Nine positions on a pipetting robot's deck hold deep-well plates, 127.76 x 85.48 mm and 44 mm high, up to 0.5 kg. Design the holder that centres one of them; a gripper sets plates down and takes them away.

From the position's centre on the deck's top, x along the plate:
- Two 4 mm dowels stand 4 mm proud at x ±50. An M5 thread lies at the centre.
- The plate's top must stand 57 mm above the deck, about level with the other plates.
- The open gripper fingers come down on both long sides, 47 to 53 mm from the centre line, between x -45 and +5, to 33 mm above the deck.
- Positions repeat every 140 mm in x and 106 mm in y.

Plates may arrive 1 mm off. Water, buffers and ethanol get spilt. We need 720 a year and have no money for a mould.

A 44 mm plate whose top stands at 57 mm fixes the floor at 13 mm. Around it stand six guides, 35 mm high, forming a pocket of 128.2 x 86 mm: 0.22 mm of play a side lengthways and 0.26 mm across. Their upper inner edges have 2 mm chamfers, which catch a plate that arrives 1 mm off.

The long sides stay open between x -47 and +47. The fingers pass there with 2 mm to the nearest guide and 20 mm above the floor.

Acetal lets polypropylene plates slide down the guides and isn't troubled by the liquids named. Without a mould it is milled from plate, underside first. At 138 x 102 mm it leaves 2 and 4 mm to its neighbours.

Two windows leave an 18 mm web for the countersunk M5 screw, a 4.05 mm dowel hole at x -50 and a dowel slot at x +50, so the dowels locate and the screw only clamps.

The slot is 4.05 mm wide and 5 mm long in x. Two round holes would bind in a warm room: over the 100 mm between them acetal grows about 0.009 mm per °C more than the aluminium deck, so 6 °C would use up their 0.05 mm of play. The slot leaves its dowel 0.5 mm either way, enough for 50 °C.

The part in CadQuery (millimetres):

```python
"""Plate nest."""

import cadquery as cq

CLEAR = {3: 3.4, 4: 4.5, 5: 5.5, 6: 6.6, 8: 9, 12: 13, 16: 17}  # ISO 273 clearance holes
SINK = 2.24  # ISO 10642 head, in thread diameters

NEST_SIZE, NEST_POCKET, NEST_GUIDE, NEST_SIDE_GUIDE, NEST_LEAD = (138, 102), (128.2, 86), 22, 40, 2
NEST_PIN_X = 50
DOWEL_D = 4
PLATE_NEST = (13, 35)
NEST_WINDOW_X, NEST_WINDOW_Y = 56, (9, 38)
DOWEL_PLAY = 0.05
PIN_SLIP = DOWEL_D + DOWEL_PLAY
PIN_SLOT_L = 5


def nest(floor, guides):
    """Holds one SLAS plate between six guides, each with a lead-in."""
    (x, y), (u, v), top = [s / 2 for s in NEST_SIZE], [s / 2 for s in NEST_POCKET], floor + guides
    body = (
        cq.Workplane("XY")
        .rect(*NEST_SIZE)
        .extrude(floor)
        .rarray(2 * x - NEST_GUIDE, y + v, 2, 2)
        .rect(NEST_GUIDE, y - v)
        .extrude(top)
        .rarray(x + u, 1, 2, 1)
        .rect(x - u, NEST_SIDE_GUIDE)
        .extrude(top)
    )
    body = (
        body.faces(">Z")
        .edges()
        .filter(lambda e: abs(abs(e.Center().x) - u) < 0.01 or abs(abs(e.Center().y) - v) < 0.01)
        .chamfer(NEST_LEAD)
    )

    near, far = NEST_WINDOW_Y
    windows = (
        cq.Workplane("XY")
        .rarray(1, near + far, 1, 2)
        .rect(2 * NEST_WINDOW_X, far - near)
        .extrude(floor)
        .edges("|Z")
        .fillet(7)
    )
    return (
        body.cut(windows)
        .copyWorkplane(cq.Workplane("XY", origin=(0, 0, floor)))
        .pushPoints([(0, 0)])
        .cskHole(CLEAR[5], SINK * 5, 90)
        .pushPoints([(NEST_PIN_X, 0)])
        .slot2D(PIN_SLOT_L, PIN_SLIP)  # for the right dowel: acetal grows more than the deck
        .cutThruAll()
        .pushPoints([(-NEST_PIN_X, 0)])
        .hole(PIN_SLIP)
    )


result = nest(*PLATE_NEST)
```
